A crank in a toy robot pulls and pushes a foot through a short link, and this piece is the joint at the crank. The crank is a beam with a 4.9 mm round hole, 7.8 mm deep, with a recess 6.0 mm across and 0.9 mm deep at each end. The link is acetal, and its socket snaps over a 5.9 mm ball, the system's standard, whose centre must stand 4 mm from the seam plane, 0.1 mm outside the crank's face. The socket is 4.8 mm thick and 8.4 mm across, and its mouth is 5.5 mm wide. It turns endlessly at up to 42 rpm while it tilts up to 11°. The link's force, across the pin, is up to 9 N in the walk. When a child holds the foot it is 13 N with the link square to the crank, as the motor's current limit leaves 0.104 N·m on a throw of 8 mm, and it grows as the two come into line. Children fit it by hand. There are two a robot, 100,000 a year.

The neck decides whether this works. It must be thin enough for the socket to tilt and thick enough to carry 13 N and more out at the ball. At 3.6 mm it still has over 0.6 mm to the socket's mouth at 11° of tilt. The bending at its root is 13 × 4 = 52 N·mm with the foot held and the link square to the crank, which gives 11 MPa, far below the 60 MPa or so that acetal bears. With the two 30° from in line it is 26 N and 23 MPa, which is still safe. The neck yields at about 69 N, which the motor can reach within 11° of in line if the foot is held quite stiffly, so that is to be tried on the first mouldings. If the neck bends, one of 4 mm bears over a third more and still clears the mouth by over 0.4 mm. Acetal also runs dry in the socket at this light load and 13 mm/s, but the socket is acetal too, and like on like wears faster and may squeak. A link in a low-friction grade of acetal, made to run on acetal, eases both and needs no new mould.

The other end is a slotted tube that snaps into the crank. It has a 4.85 mm shank, a 4.94 mm friction band that stops rattle, and two 5.5 mm lips that catch in the far recess. The 5.8 mm collar sinks into the near recess, so the whole space outside the crank is left to the socket.

A 1.4 mm bore runs into the ball from its outer end, so that its wall is about 2.2 mm instead of a solid 5.9 mm. Slides core both ends of the mould.

The model, in CadQuery:

```python
"""Ball pin."""

import math
import cadquery as cq

PITCH = 8
HOLE_D = 4.9
DRAFT = 0.6
LEAN = math.tan(math.radians(DRAFT))
LEAD_IN = 0.3
FLANGE_D, FLANGE_T = 5.8, 0.8
SHANK_D, SMOOTH_D = 4.85, 4.7
FRICTION_D, FRICTION_L = 4.94, 3.0  # a band in the middle of each module, where the pin springs
PIN_BORE = 3.1
LIP_D, LIP_W, LIP_RAMP = 5.5, 2.4, 40  # the ramp that lets a lip out again, in degrees
LIP_FOOT, LIP_END, PIN_TIP = 1.0, 0.55, 0.1  # back from the end of the pin's last module
WINDOW_W, WINDOW_L, SLOT_W = 2.2, 6.0, 1.2  # through each module, and on to the tip
BALL_D, NECK_D, BALL_BORE = 5.9, 3.6, 1.4  # the system's tow ball


def prong(modules, friction=True):
    """One side of a pin, from its collar toward +x: a tube with a window through each module, so that its two halves spring.
    The last window runs out in a slit; the lips there catch behind a hole's step, and their ramps let them out at a pull."""
    end, shank, tip, lip, bore = modules * PITCH, (SHANK_D if friction else SMOOTH_D) / 2, SMOOTH_D / 2, LIP_D / 2, PIN_BORE / 2
    middles = [((k + 0.5) * PITCH, 0) for k in range(modules)]
    ramp = 1 / math.tan(math.radians(LIP_RAMP))
    foot, crest = (end - LIP_FOOT + (radius - HOLE_D / 2) * ramp for radius in (shank, lip))

    bands = []
    if friction:
        for x, _ in reversed(middles):
            bands += [
                (x + FRICTION_L / 2 + LEAD_IN, shank),
                (x + FRICTION_L / 2, FRICTION_D / 2),
                (x - FRICTION_L / 2, FRICTION_D / 2),
                (x - FRICTION_L / 2 - LEAD_IN, shank),
            ]
    side = (
        cq.Workplane("XY")
        .polyline([
            (0, 0), (FLANGE_T, 0), (FLANGE_T, bore - end * LEAN), (end - PIN_TIP, bore), (end - PIN_TIP, tip), (foot, shank),
            *bands,
            (FLANGE_T, shank), (FLANGE_T, FLANGE_D / 2), (0, FLANGE_D / 2),
        ])
        .close()
        .revolve(360, (0, 0, 0), (1, 0, 0))
    )
    # a lip on each half
    lips = (
        cq.Workplane("XY")
        .polyline([(end - PIN_TIP, tip), (end - LIP_END, lip), (crest, lip), (foot, shank)])
        .close()
        .revolve(360, (0, 0, 0), (1, 0, 0))
        .intersect(cq.Workplane("XY").box(2 * end, PITCH, LIP_W))
    )
    windows = cq.Workplane("XY").pushPoints(middles).slot2D(WINDOW_L, WINDOW_W).extrude(PITCH / 2, both=True)
    slit = cq.Workplane("XY").center(end, 0).rect(PITCH, SLOT_W).extrude(PITCH / 2, both=True)
    return side.union(lips).cut(windows).cut(slit)


modules = 1

neck = cq.Workplane("YZ").circle(NECK_D / 2).extrude(PITCH / 2)
ball = cq.Workplane("YZ", origin=(PITCH / 2, 0, 0)).sphere(BALL_D / 2)
ball_bore = cq.Workplane("YZ", origin=(PITCH / 2 - NECK_D / 2, 0, 0)).circle(BALL_BORE / 2).extrude(BALL_D)

result = (
    prong(modules)
    .rotate((0, 0, 0), (0, 0, 1), 180)
    .union(neck)
    .union(ball)
    .cut(ball_bore)
)
```
